A lever sits on an 8 mm shaft and must turn with it without slipping. Design the piece that clamps the two together; 3,000 are needed a year.

- The shaft has a flat 3 mm from its axis, 5.3 mm across.
- The lever has a pocket 18 × 5 mm with round ends, facing that flat. Its floor is 2.7 mm from the axis and holds two M2.5 threads, 13 mm apart and 5.5 mm deep.
- The piece goes in through a housing window, also 18 × 5 mm with round ends, followed by two M2.5 × 10 cap screws tightened to 0.5 N m.
- Everything turns inside a 29.5 mm cavity.
- Torque is 0.97 N m, in both directions.
- The space is closed and lightly greased.

The window sets the outline: 17.6 × 4.6 mm with round ends, 0.2 mm clear all round. The piece bridges the shaft's flat and stays 0.3 mm off the pocket floor, so all the screw force reaches the shaft.

At 0.5 N m each M2.5 screw pulls about 0.5/(0.2 × 0.0025) = 1,000 N. The 2,000 N total resists 0.97 N m by shifting its centre 0.5 mm, well inside the flat's 2.6 mm half-width, so the joint does not rock.

Thickness follows from bending between the screws: 1,000 N × 5.2 mm on a 4.6 × 5 mm section gives about 270 MPa. At 4 mm it would be about 420 MPa, too near yield for C45. The 5 mm also leaves 4.7 mm of screw in the thread.

It is milled from bright C45 flat, clamping face first, and zinc plated. Half-millimetre chamfers on that face ease it into the pocket.

The part in build123d (millimetres):

```python
"""Lever retainer. Its clamping face is at z = 0, 3 mm from the shaft's axis, and +Z points away from the shaft."""

import math
from collections import namedtuple
from build123d import *

drill_point = 140
HoleSize = namedtuple("HoleSize", "d depth drill drilled mouth pitch point", defaults=[0, drill_point])
lead_in = ("C", 0.5)
window_len = 18
window_w = 5
clamp_pitch = 13
retainer_len, retainer_w, retainer_t = window_len - 0.4, window_w - 0.4, 5
clamp_clearance = HoleSize(2.7, retainer_t + 0.5, 2.7, retainer_t + 0.5, 3)


def pair(pitch):
    return (-pitch / 2, pitch / 2)


def half_section(outline):
    """The sketch of a turned outline, in the XZ plane."""
    with BuildSketch(Plane.XZ) as section:
        with BuildLine():
            Polyline(*[corner[:2] for corner in outline], close=True)
        make_face()
        for r, z, (kind, size) in [corner for corner in outline if len(corner) == 3]:
            corner = section.vertices().sort_by_distance((r, z, 0))[0]
            if kind == "C":
                chamfer(corner, size)
            else:
                fillet(corner, size)
    return section.sketch


def cutter(size):
    """The room that a hole takes, from its mouth at the origin toward -Z."""
    point = size.drill / 2 / math.tan(math.radians(size.point / 2))
    outline = [(0, 0), (size.mouth / 2, 0), (size.d / 2, (size.d - size.mouth) / 2), (size.d / 2, -size.depth),
               (size.drill / 2, -size.depth), (size.drill / 2, -size.drilled), (0, -size.drilled - point)]
    with BuildPart() as hole:
        revolve(half_section(list(dict.fromkeys(outline))), Axis.Z)
    return hole.part


with BuildPart() as retainer:
    with BuildSketch():
        SlotOverall(retainer_len, retainer_w)
    extrude(amount=retainer_t)
    chamfer(retainer.edges().group_by(Axis.Z)[0], lead_in[1])
    with Locations(*[(x, 0, retainer_t) for x in pair(clamp_pitch)]):
        add(cutter(clamp_clearance), mode=Mode.SUBTRACT)

result = retainer.part
```
